Two of these go in each reel's drag, 200,000 a year, as the still faces that oiled felt washers rub on while the spool slips. They slide over an M4 thread onto a hardened shaft 3.95 mm thick, thread and shaft both with flats 3.0 mm apart, and lie in a round well at least 19.7 mm across. The felts are 19.2 mm outside and 4.5 mm inside; one washer lies between two of them, the other in front of the last, where the drag's plate bears on it. The drag presses the stack with up to 190 N, at the front through a plate only 14 mm across, and one washer can have to pass 560 N mm to the shaft; water may reach them.

The hard spot is the small hole. The shaft's flats turn the washer at a lever of about 1.28 mm, so 560 N mm means some 220 N at one end of each flat, on an edge as thin as the washer. Soft sheet would be chewed out; stainless spring strip (301) is hard as rolled and needs no heat treatment or plating.

The strip is 0.8 mm thick. The disc is 19.2 mm across, the same as the felts, so it covers their whole face and still clears the well by 0.25 mm all round.

The hole is 4.1 mm round and 3.1 mm across flats. That leaves 0.1 mm of play at the flats and over the thread, and 0.15 mm on the round of the shaft, which lets the washer slide along the shaft and follow the felt as it compresses. Rim and hole are cut in one press stroke, and tumbling takes off the burrs that would tear the felt.

The model, in OpenSCAD:

```openscad
// Keyed washer.

$fn = 96;

SHAFT_BORE = 4;
SHAFT_FLATS = 3;
WASHER_T = 0.8;
WASHER_D = 19.2;

eps = 0.01;

// A round with two flats.
module keyed(d, flats, thickness) {
    linear_extrude(thickness)
        intersection() {
            circle(d = d);
            square([flats, 2 * d], center = true);
        }
}

module shaft_hole(thickness) {
    keyed(SHAFT_BORE + 0.1, SHAFT_FLATS + 0.1, thickness);
}

module washer(d, thickness) {
    difference() {
        cylinder(d = d, h = thickness);
        translate([0, 0, -eps])
            shaft_hole(thickness + 2 * eps);
    }
}

washer(WASHER_D, WASHER_T);
```
